A belt tensioner's arm turns on a fixed steel spindle and must not slide off forward. This plate stops it.

Take the spindle's front shoulder as datum. The shoulder is 19.4 mm across, and a 14 mm collar stands in front of it. The collar will be flared outward by 0.8 mm in radius to keep the plate on, and must end flush with the plate's front face, 3 mm from the shoulder. The arm's front bush has a 30 mm flange, lined with bronze and PTFE, that runs against the plate's rear face. A rib of the arm passes 19.5 mm from the axis.

A bolt clamps the plate to the shoulder with 21 kN through a washer on its front face. It sees road splash at -40 to 120 °C. 100,000 a year.

A flat ring does this job, blanked and pierced from S235 strip and zinc plated against the splash.

It is 33 mm across. That covers the 30 mm flange with 1.5 mm to spare all round, and stays nearly 3 mm clear of the arm's rib. Both outer edges are rounded by 0.4 mm.

The hole is 14.1 mm, a close fit on the collar. Its front edge is countersunk at 45° to 15.6 mm, exactly the room that the flared collar needs to finish flush inside the 3 mm thickness.

The clamp force passes through the ring between hole and shoulder edge, about 138 mm². 21 kN gives 152 MPa there, which mild steel carries without yielding.

CAD program (CadQuery, mm):

```python
"""Front plate."""

import cadquery as cq

COLLAR_D, FLARE = 14, 0.8  # the collar is flared into the plate's countersink and coined flush
PLATE_D = 33
PLATE_T = 3
PLATE_HOLE = COLLAR_D + 0.1

r, sink = PLATE_HOLE / 2, COLLAR_D / 2 + FLARE

result = (
    cq.Workplane("XZ")
    .polyline([(r, 0), (PLATE_D / 2, 0), (PLATE_D / 2, PLATE_T), (sink, PLATE_T), (r, PLATE_T - sink + r)])
    .close()
    .revolve(360, (0, 0, 0), (0, 1, 0))
    .edges(cq.selectors.RadiusNthSelector(-1))
    .fillet(0.4)
)
```
